Behind a window in a robot's connector panel sit the lithium cells that keep its encoders' counts. The operator's fitters open the window every few years, in a hall with dust, splashes and some oil. Design the seal between panel and cover, to IP54.

All positions are from the window's centre, in mm:
- Panel: painted steel, 3 thick. Window 76 × 44 with corners of 5.
- Cover: flat steel, 92 × 70 and 2 thick.
- Four M4 × 8 screws at (±22, ±28) draw the cover down. Their threads go right through the panel, into the room where the cells sit.
- Four M3 studs, which carry the cells' board, end flush with the panel's face at (±38, ±27).
- The cells must come out through the window without catching on the seal.
- The seal should survive being opened and closed again.
- One per robot, 200 a year.

Both faces are flat, so a flat gasket is enough. NBR stands oil, and at 200 a year I have it laser-cut from sheet, which needs no mould or die.

It is 2 mm thick and is pressed to about 1.6. That takes up the paint's unevenness and the bow of a thin cover between its screws. The outline follows the cover, 92 × 70 with corners of 6, so no edge sticks out to be picked at.

The opening is exactly the window's, so nothing hangs into the cells' way. That leaves a band 8 wide at the ends and 13 along the sides. The screws pass through the wider band in 4.5 holes, with 3.75 mm of rubber between hole and window. The holes also hold the gasket in place while the cover goes on. The same band covers the ends of the four studs.

The gasket alone does not reach IP54, because it leaves a way in at the screws: water can creep under a head, through the 4.5 hole and along the thread to the cells. No shape of the gasket surely shuts that way, so I ask the panel's designer to put a bonded sealing washer for M4, 1 mm thick, under each of the four heads, and to raise the screws by that 1 mm. The panel's assembly doesn't have these washers yet, and without them the cover misses IP54. The screws are still long enough: 8 − 1 − 2 − 1.6 leaves 3.4 mm for the panel's 3.

CAD program (CadQuery, mm):

```python
"""Battery cover gasket."""

import cadquery as cq

CLEARANCE = {3: 3.4, 4: 4.5, 5: 5.5, 6: 6.6, 8: 9, 10: 11, 12: 13.5, 16: 17.5, 20: 23}

GASKET_THICK = 2
BATTERY_BOX = (92, 70)
CELL_WINDOW, CELL_COVER_SCREWS = (76, 44), (44, 56)                                                   # the cells are changed through it

window = (
    cq.Workplane("XY")
    .rect(*CELL_WINDOW)
    .extrude(GASKET_THICK)
    .edges("|Z")
    .fillet(5)
)

result = (
    cq.Workplane("XY")
    .rect(*BATTERY_BOX)
    .extrude(GASKET_THICK)
    .edges("|Z")
    .fillet(6)
    .cut(window)
    .faces(">Z")
    .workplane(origin=(0, 0, GASKET_THICK))
    .rarray(*CELL_COVER_SCREWS, 2, 2)
    .hole(CLEARANCE[4])
)
```
